A microswitch in a bag sealer starts the heat when the arm is nearly down. It needs a holder under the body's roof that lets its trip point be set. Datum: centre of the switch's upper face; x forward, y to the left, z up, mm.

- Body: two bosses end at z 2, with 2.9 tapping screws from below at x −10, y ±19.5.
- Switch: V3 size, lying flat, 10.3 thick. Its 2.9 × 16 screws come from below at (5.15, 11.1) and (−5.15, −11.1). Its mains tabs reach y −22 at x −1.5, and x −16 at y 9.
- Setting range wanted: 1.5 either way along x.
- A steel lever at y −8 to −10 comes back to x 9.2 at the end of its stroke. There it has pressed the switch's own lever to about 0.15 from its end stop.
- An opening in the roof lies above and ahead; crumbs or drips must not reach the tabs.
- 230 V; 60,000 a year.

The holder sits beside mains tabs, so it is flame-retardant ABS, injection moulded. A 2 mm plate, 23.8 × 50 mm, roofs the switch. A skirt 10 mm deep and 2 mm thick runs round the corner by the tab at y −22, on the side of the opening. The other tab lies behind the switch, away from the opening.

The switch hangs below on two screws. Of their 16 mm, 5.7 mm passes the switch, so the plate carries 7 mm bosses with moulded 2.4 mm holes to give the thread its depth.

Two slots, 3.1 mm wide with 3 mm between end centres, let the whole carrier slide by 1.5 mm either way before it is tightened. The plate's front edge is at x 8.3 mm, just under 0.9 mm from the lever at the end of its stroke. But the switch bottoms first: with the steel lever stopping where the brief puts it, only about 0.15 mm of the forward setting can be used, 1.35 mm short of the range wanted. Any further forward, the switch would take the force of the hand on the arm and could break. Cutting the plate back would not help; more forward setting is of use only where the steel lever stops further ahead. The rearward 1.5 mm is free. So each carrier must be set with the arm held fully down: slide it forward from the rear until the switch clicks, then at most 0.5 mm more, and tighten it. Plate, skirt and bosses all draw straight, without slides.

The part in CadQuery (millimetres):

```python
"""Switch carrier. An insulating hood that carries the microswitch and sheds what falls through the lever's opening. Its slots set the trip point."""

from math import radians, tan
import cadquery as cq

BOSS_D = 6
SWITCH_HOLES = [(-11.1, 5.15), (11.1, -5.15)]
CARRIER_X, CARRIER_Y, CARRIER_T, CARRIER_SKIRT, CARRIER_BOSS = (-15.5, 8.3), (-26, 24), 2, 10, 7
CARRIER_SCREWS, CARRIER_ADJUST = [(-10, -19.5), (-10, 19.5)], 1.5


def cored(d, depth):
    """A moulded hole, d at its mouth, with draft."""
    return cq.Solid.makeCone(d / 2, d / 2 - depth * tan(radians(0.6)), depth)


(rear, front), (near, far) = CARRIER_X, CARRIER_Y
switch_screws = [(y, -x) for x, y in SWITCH_HOLES]

plate = (
    cq.Workplane("XY", origin=((rear + front) / 2, (near + far) / 2, 0))
    .placeSketch(cq.Sketch().rect(front - rear, far - near).vertices().fillet(2))
    .extrude(CARRIER_T, taper=1)
)

# skirt round the switch's tab
inner_x, inner_y = front - CARRIER_T, near + CARRIER_T
skirt = (
    cq.Workplane("XY")
    .moveTo(-5, near)
    .lineTo(front - 2, near)
    .tangentArcPoint((front, near + 2), relative=False)
    .lineTo(front, -16)
    .lineTo(inner_x, -16)
    .lineTo(inner_x, inner_y + 0.5)
    .tangentArcPoint((inner_x - 0.5, inner_y), relative=False)
    .lineTo(-5, inner_y)
    .close()
    .extrude(CARRIER_SKIRT, taper=1)
    .mirror("XY")
)

boss = cq.Solid.makeCone(BOSS_D / 2, BOSS_D / 2 - 0.15, CARRIER_BOSS)
bosses = cq.Workplane("XY").pushPoints(switch_screws).eachpoint(lambda loc: boss.moved(loc))
hole = cored(2.4, CARRIER_BOSS)
holes = cq.Workplane("XY").pushPoints(switch_screws).eachpoint(lambda loc: hole.moved(loc))

slots = (
    cq.Workplane("XY")
    .pushPoints(CARRIER_SCREWS)
    .slot2D(2 * CARRIER_ADJUST + 3.1, 3.1)
    .extrude(CARRIER_T, taper=-1)
)

result = plate.union(skirt).union(bosses).cut(holes).cut(slots)
```
